A bundle of cables runs up the outer face of a robot's lower arm, in a slit rubber liner. The part wanted holds liner and bundle down.

- The liner is 48 wide, 20 long in the cables' direction and 37 high when free. It lies on the arm's face and must be squeezed by 2 in height, so that the cables can't slip.
- Two M6 threads, 76 apart across the bundle, stand in round pads 23 across, 1 proud of the arm's face.
- The cables must be released with a hexagon key, without being unplugged.
- The arm moves fast; foam dust, indoors.
- 400 a year.

The squeeze fixes the inside height. The liner should end up 35 high, and the pads already lift the clamp by 1, so the saddle is 34 high inside and 48 wide. When its feet meet the pads the squeeze is right, whoever tightens the screws.

It is one strip of 2 mm S235, laser cut, bent four times and painted. At 400 a year that needs no tool of its own. The strip is 22 wide and covers the 20 mm liner with 1 mm over on each side.

The feet reach 47 from the middle, which leaves 9 mm from hole centre to end. The 6.6 mm holes are 12 from the saddle's outer wall, so a 10 mm screw head stands 7 clear of it and the key goes straight down. With two screws out, the clamp lifts off over the cables.

CAD program (CadQuery, mm):

```python
"""Cable clamp."""

import cadquery as cq

CLEARANCE = {3: 3.4, 4: 4.5, 5: 5.5, 6: 6.6, 8: 9, 10: 11, 12: 13.5, 16: 18.5}
CLAMP_SPAN = 76
CLAMP_HALF, CLAMP_RISE = 26, 34

thickness, radius, width = 2, 2, 22
end = CLAMP_SPAN / 2 + 9
inside = CLAMP_HALF - thickness
top = CLAMP_RISE + thickness

under = [(-end, 0), (-inside, 0), (-inside, CLAMP_RISE), (inside, CLAMP_RISE), (inside, 0), (end, 0)]
over = [(-end, thickness), (-CLAMP_HALF, thickness), (-CLAMP_HALF, top),
        (CLAMP_HALF, top), (CLAMP_HALF, thickness), (end, thickness)]


def bends(*heights):
    """Picks the bend edges at the given heights, leaving out the strip's ends."""
    return lambda e: abs(e.Center().x) < CLAMP_HALF + 1 and any(abs(e.Center().z - z) < 0.01 for z in heights)


piece = (
    cq.Workplane("XZ")
    .polyline(under + over[::-1])
    .close()
    .extrude(width / 2, both=True)
)
piece = piece.edges("|Y").filter(bends(thickness, CLAMP_RISE)).fillet(radius)
piece = piece.edges("|Y").filter(bends(0, top)).fillet(radius + thickness)

holes = (
    cq.Workplane("XY", origin=(0, 0, -0.5))
    .pushPoints([(-CLAMP_SPAN / 2, 0), (CLAMP_SPAN / 2, 0)])
    .circle(CLEARANCE[6] / 2)
    .extrude(thickness + 1)
)

result = piece.cut(holes)
```
